We need the piece that joins three 6 mm length rods to the elbow bracket in a worn robot arm. About the arm's centre line, the rods stand on a 65 mm radius, at the middle and 50 degrees to each side, each with an M6 threaded end; the middle one must be turned to line up its locking holes, while the side ones must float until they are set. The bracket's flat foot is 86 mm wide and is held by two M6 bolts on the same radius, 25 degrees each side of the middle. At peak torque one side rod pulls and the other pushes with 440 N. The bent forearm needs everything nearer than 33 mm to the plane through the centre line, and the arm itself the space inside 56 mm radius. Yearly need: five.

The pulling side rod stands 65 × sin 25° = 27.5 mm from the radial section through its nearest bolt, so the arc bends there by 440 × 0.0275 = 12.1 N m. With 17 mm of width and 10 mm of thickness, less the 6.6 mm bolt hole, the section modulus is 10.4 × 10² / 6 = 173 mm³. The stress is about 70 MPa.

That is too much for a printed plastic arc but light work for 6061-T6, so I mill it from plate. It is powder coated with the holes masked.

The middle hole is threaded M6, so turning the rod brings its holes round to face outward. The side holes are 6.4 mm and plain; those rods float and are clamped last, by nuts.

The horns are cut off 35 mm from the centre plane to let the bent forearm pass. About 3.6 mm of metal remains beyond each side hole.

The part in build123d (millimetres):

```python
"""Elbow arc."""

import math
from build123d import *

CLEAR = {2: 2.4, 2.5: 2.9, 3: 3.4, 4: 4.5, 5: 5.5, 6: 6.6}  # clearance holes
ARC_OUT, ARC_IN, ARC_T, ARC_SPAN, ARC_CORNER = 74, 57, 10, 58, 2
TUBE_R = 65
TUBES_AT, BOLTS_AT = (-50, 0, 50), (-25, 25)
ROD_D = 6
ROD_HOLE = 6.4
ELBOW_ARC_END = 35  # the elbow arc's horns end this far outside the centre line, clear of the bent forearm


def polar(r, angle):
    return Vector(r * math.cos(math.radians(angle)), r * math.sin(math.radians(angle)))


def on_arc(r, angle, z=0):
    """A point at radius r about the arm's centre line; angle 0 is at the middle rod."""
    return polar(r, angle - 90) + Vector(0, 0, z)


def sector(inner, outer, start, end, z=0, corner=0):
    with BuildSketch(Plane.XY.offset(z)) as shape:
        with BuildLine():
            CenterArc((0, 0), outer, start - 90, end - start)
            Line(on_arc(outer, end), on_arc(inner, end))
            CenterArc((0, 0), inner, end - 90, start - end)
            Line(on_arc(inner, start), on_arc(outer, start))
        make_face()
        if corner:
            fillet(shape.vertices(), corner)
    return shape.sketch


def through(angles, d):
    with Locations(*[on_arc(TUBE_R, angle) for angle in angles]):
        Hole(d / 2)


with BuildPart() as arc:  # metal: the side rods pull on it with 440 N at the elbow's peak torque
    with BuildSketch() as shape:
        add(sector(ARC_IN, ARC_OUT, -ARC_SPAN, ARC_SPAN))
        with Locations((0, -ELBOW_ARC_END)):
            Rectangle(2 * ARC_OUT, ARC_OUT, align=(Align.CENTER, Align.MIN), mode=Mode.SUBTRACT)
        fillet(shape.vertices(), ARC_CORNER)
    extrude(amount=-ARC_T)
    through(TUBES_AT[::2], ROD_HOLE)
    through(TUBES_AT[1:2], ROD_D)  # M6
    through(BOLTS_AT, CLEAR[6])

result = arc.part
```
